A robot's leg arches over its wheel, and this is one of its two side pieces, with its inner face 62 mm ahead of or behind the steering axis. In mm outboard of that axis and above the ground, it meets a top plate at height 662 from -65 to 98, a cross plate from 66 to 76 that widens below into a 230 mm disc round the axle at height 300, and a motor shelf of 10 mm, top at 485, that runs out from 76 with the motor's axis at 155. It must clear the wheel, 600 mm in diameter and 80 wide about the axis, and a 176 mm round gearbox outboard of the disc; the wheel carries 1,400 N plus 1,000 N sideways at the ground, in mud, and 96 are made a year.

The outline follows its neighbours, so I laser-cut it from flat 8 mm S235. From the top plate it comes down outside the wheel, with a 70 mm radius in the throat. That avoids a sharp corner where the leg bends most, and leaves about 19 mm to the tyre.

Above the shelf the cheek is narrowest near height 590, about 60 mm. There the side push gives 590 N m and the weight, 93 mm off its line, another 130. Two cheeks have 2 x 8 x 60² / 6 = 9,600 mm³, so 75 MPa without counting the cross plate. The cheek's foot tapers to 6 mm at height 366, so there the disc carries the load: 366 N m from the side push and 99 from the weight. It is 188 mm wide there, less two 9 mm bolt holes for the gearbox, and 170 x 10² / 6 = 2,830 mm³ gives 164 MPa. That is the higher stress, but S235 yields only at 235.

At height 398 the edge steps outboard to 76 mm, because the disc becomes wider than the gap between the cheeks. It ends at 366, just above the gearbox, which reaches 362 at this distance from the axle. The knee at 160 mm carries the shelf to beyond the motor's axis, and a slanted lower edge braces it.

The part in CadQuery (millimetres):

```python
"""Leg cheek. x is measured outboard from the steering axis, y is the height above the ground."""

import math
import cadquery as cq

PLATE = 10  # top plate, cross plate and motor shelf
AXLE_Z, LEG_TOP, LEG_SHELF_Z = 300, 672, 485
LEG_HALF, CHEEK_T, LEG_IN, LEG_OUT = 62, 8, 65, 98
WEB_V = 66
WEB_DISC = 230
BEVEL_V = WEB_V + PLATE
CHEEK_LOW, CHEEK_KNEE_V, CHEEK_THROAT_R, CHEEK_NOSE, CHEEK_ARCH_Z = 366, 160, 70, 10, 625

top, disc = LEG_TOP - PLATE, AXLE_Z + round(math.sqrt(WEB_DISC ** 2 / 4 - LEG_HALF ** 2)) + 1
outline = [(-LEG_IN, top), (-LEG_IN, top - CHEEK_NOSE), (WEB_V, CHEEK_ARCH_Z), (WEB_V, disc), (BEVEL_V, disc), (BEVEL_V, CHEEK_LOW), (BEVEL_V + 6, CHEEK_LOW),
           (CHEEK_KNEE_V, LEG_SHELF_Z - PLATE), (CHEEK_KNEE_V, LEG_SHELF_Z), (LEG_OUT, top)]

result = (
    cq.Workplane("XY")
    .polyline(outline).close()
    .extrude(CHEEK_T)
    .edges(cq.selectors.NearestToPointSelector((WEB_V, CHEEK_ARCH_Z, CHEEK_T / 2)))
    .fillet(CHEEK_THROAT_R)
)
```
